- Leads light from two optical fibres past filters to detectors, in the dark. 500 a year.
- Frame: x rearward from the rear edge of the plate above, y across from the block's middle, z up from the bench, in mm. All light runs at z = 331.
- Fibre collimators, with spigots 9.8 mm across and 7 long, are glued into the rear face, x = 8, at y = ±21.
- Detectors look in from both sides at x = -28, -75, -109, and from the front at y = ±21. Each has two M3 screws 20 apart, at z = 317. The place at x = -109 on the side of negative y has no detector; a rubber plug shuts its light hole.
- Filter blades, 3 thick, hang from a plate above; their tips are at z = 322.
  - 20 wide, square to the light: x = -6, -51.5, -133 at y = ±21, and before each side detector at y = ±44.5.
  - 31 wide, at 45°, where the paths cross.
- A rubber seal lies on top at z = 339. Posts below end at z = 313, with screws from above at x = -7 and -136, y = ±45.5.
- Each detector weighs 90 g.

Two light paths with nine blades each must line up with eight detector places, so all channels and grooves are milled from above in one clamping of 6061 plate. Black anodising then soaks up stray light. A casting would still need this machining.

The block is 153 x 110 x 26 mm. Channels 12 mm wide have their floor at z = 325, which leaves 10 mm beams a margin below and at the sides.

Under each blade a groove, 4.6 mm wide, goes on down to z = 321. The blade dips 3 mm below the channel's floor, so light cannot slip beneath it, and its tip still clears the groove by 1 mm.

Beside the grooves, the walls that carry detectors are about 8 mm thick at the sides and nearly 10 mm at the front. They have 10 mm light holes and M3 threads 7 mm deep, placed below the channels where the metal is solid. Four 3.4 mm holes pass through the block for the long screws that clamp plate, seal and block to the posts.

The part in CadQuery (millimetres):

```python
"""Left detector block."""

import math
import cadquery as cq

M3_CLEAR = 3.4
PITCH = {3: 0.5}
BANK_HALF = 55
BANK_BACK = 8
BANK_Z = 313
BANK_TOP = 339
BANK_BEAM_Z = 331
CHANNEL_FLOOR = 325
BANK_FLOOR = 321
BANK_ROWS, BANK_FIRST, BANK_SPARE, BANK_END, BANK_RIM = (28, 75, 109), 6, 51.5, 24, 12  # rows, first and spare: forward from x = 0, the filter plate's rear edge; the block's rear face is at x = 8
BANK_BEAM, BANK_SIDE, BANK_SCREW, BANK_SLOT, BANK_CHANNEL = 21, 44.5, 45.5, 4.6, 12
BANK_LONG = BANK_ROWS[-1] + BANK_END + BANK_RIM
BLADE_THICK = 3
BLADE_WIDE = {"filter": 20, "dichroic": 31}
PMT_SCREW_PITCH = 20
PMT_SCREW_Z = 317
LIGHT_PORT = 10
FORE = (-1, 0, 0)
TO_RIGHT = (0, -1, 0)


def bank_slots(side):
    """(kind, x, y, angle) of each holder along one laser's path, from the fibre on."""
    shift = BLADE_THICK / 2 / math.sqrt(2)  # a dichroic's coated face lies on the axes' crossing, and looks at fibre and detector
    square = [("filter", -a, side * BANK_BEAM, 90) for a in (BANK_FIRST, BANK_SPARE, BANK_ROWS[-1] + BANK_END)]
    return square + [slot for a in BANK_ROWS
                     for slot in (("dichroic", -a - shift, side * (BANK_BEAM - shift), side * 45 - 90),
                                  ("filter", -a, side * BANK_SIDE, 0))]


def bank_ports(side):
    """A frame on the block's wall at each detector's place; Z looks out, Y up."""
    outward = [cq.Plane((-a, side * BANK_HALF, BANK_BEAM_Z), (-side, 0, 0), (0, side, 0)) for a in BANK_ROWS]
    return outward + [cq.Plane((-BANK_LONG, side * BANK_BEAM, BANK_BEAM_Z), TO_RIGHT, FORE)]


PMT_SCREWS = [(x, PMT_SCREW_Z - BANK_BEAM_Z) for x in (-PMT_SCREW_PITCH / 2, PMT_SCREW_PITCH / 2)]

piece = (
    cq.Workplane("XY", origin=(-BANK_LONG, 0, BANK_Z))
    .box(BANK_LONG + BANK_BACK, 2 * BANK_HALF, BANK_TOP - BANK_Z, centered=(False, True, False))
    .edges("|Z")
    .fillet(9)
)

for side in (-1, 1):
    channel = cq.Workplane("XY", origin=(BANK_RIM - BANK_LONG, side * BANK_BEAM, CHANNEL_FLOOR)).box(
        BANK_LONG - BANK_RIM - BANK_FIRST, BANK_CHANNEL, BANK_TOP - CHANNEL_FLOOR, centered=(False, True, False)
    )
    branches = (
        cq.Workplane("XY", origin=(0, side * (BANK_BEAM + BANK_SIDE) / 2, CHANNEL_FLOOR))
        .pushPoints([(-a, 0) for a in BANK_ROWS])
        .rect(BANK_CHANNEL, BANK_SIDE - BANK_BEAM)
        .extrude(BANK_TOP - CHANNEL_FLOOR)
    )
    piece = piece.cut(channel).cut(branches)

    for kind, x, y, angle in bank_slots(side):
        slot = (
            cq.Workplane("XY", origin=(x, y, BANK_FLOOR))
            .slot2D(BLADE_WIDE[kind] + 2.5, BANK_SLOT, angle)
            .extrude(BANK_TOP - BANK_FLOOR)
        )
        piece = piece.cut(slot)

piece = (
    piece.copyWorkplane(cq.Workplane("YZ", origin=(BANK_BACK, 0, BANK_BEAM_Z)))
    .pushPoints([(-BANK_BEAM, 0), (BANK_BEAM, 0)])
    .hole(LIGHT_PORT, BANK_BACK + BANK_FIRST)
)

for port in bank_ports(-1) + bank_ports(1):
    piece = (
        piece.copyWorkplane(cq.Workplane(port))
        .pushPoints([(0, 0)])
        .hole(LIGHT_PORT, BANK_RIM)
        # Blind threads, with the tap drill three pitches deeper.
        .pushPoints(PMT_SCREWS)
        .hole(3, 7)
        .pushPoints(PMT_SCREWS)
        .hole(3 - PITCH[3], 7 + 3 * PITCH[3])
    )

piece = (
    piece.copyWorkplane(cq.Workplane("XY", origin=(0, 0, BANK_TOP)))
    .pushPoints([(x, side * BANK_SCREW) for x in (-BANK_FIRST - 1, 9 - BANK_LONG) for side in (-1, 1)])
    .hole(M3_CLEAR)
)

result = piece
```
